This wall closes the front of a lifter's battery compartment and ties the chassis to the front axle's box, which brings in about 16 kN. Sizes run from the centreline (left positive) and up from the ground. It stands on a floor at 126 mm, between side panels 588 mm apart. Two 12 mm chassis members, 270 mm high at the top and with inner faces 52 mm either side of centre, must run through uncut. The hood's front sheet hangs before the wall with its lower edge at 412 mm. Two 12 mm hoses pass in a 50 mm grommet at -100, 330. A 230 V inlet with a 22 mm barrel, threaded for 24 mm, sits at 235, 300, and its M6 earth screw at 270, 250 on the inside. A charger begins 22 mm behind the wall's front face. Site dust and rain; 200 a year.

The two chassis members carry the axle's load past this wall, so the wall gives way to them. I cut two slots, open at the bottom, 12.2 mm wide and up to 270.2 mm, and the wall drops over the members from above and is welded round them.

It is a 12 mm S355 plate, laser-cut, 588 mm wide and 294 mm high. The thickness leaves 10 mm to the charger and gives the M6 earth screw a full thread in the plate itself, so the earth needs no welded nut. The inlet's 24 mm thread still passes the wall with room for its nut. The top ends at 420 mm, 8 mm above the hood's lower edge, so that rain running down the hood drips off in front of the wall. The hose hole is 50 mm for its grommet, and the inlet's is 22.3 mm.

The model, in CadQuery:

```python
"""Front wall, drawn flat: x runs left from the centreline, y up from the ground, z forward from the inside face."""

import cadquery as cq

PLATE = 12
SKIN = 6
SLIP = 0.2  # play of a piece that is welded into a cut hole or slot
FLOOR_Z = 120
BODY_Y = 300
DECK_Z = FLOOR_Z + SKIN
WALL_TOP = 420
KEEL_Y = 52
KEEL_LOW = 270
FRONT_DUCT = (-100, 330, 50)  # x, y, diameter
BUTTON_HOLE = 22.3
CHARGE_SOCKET = (235, 300)
EARTH_AT = (270, 250)
SIDES = (-1, 1)

wall = (
    cq.Workplane("XY")
    .box(2 * (BODY_Y - SKIN), WALL_TOP - DECK_Z, PLATE, centered=(True, False, False))
    .translate((0, DECK_Z, 0))
    .pushPoints([(s * (KEEL_Y + PLATE / 2), (DECK_Z + KEEL_LOW + SLIP) / 2) for s in SIDES])
    .rect(PLATE + SLIP, KEEL_LOW + SLIP - DECK_Z)
    .cutBlind(PLATE)
    .pushPoints([FRONT_DUCT[:2]])
    .circle(FRONT_DUCT[2] / 2)
    .cutBlind(PLATE)
    .pushPoints([CHARGE_SOCKET])
    .circle(BUTTON_HOLE / 2)
    .cutBlind(PLATE)
    .pushPoints([EARTH_AT])
    .circle(6 / 2)
    .cutBlind(PLATE)
)

result = wall
```
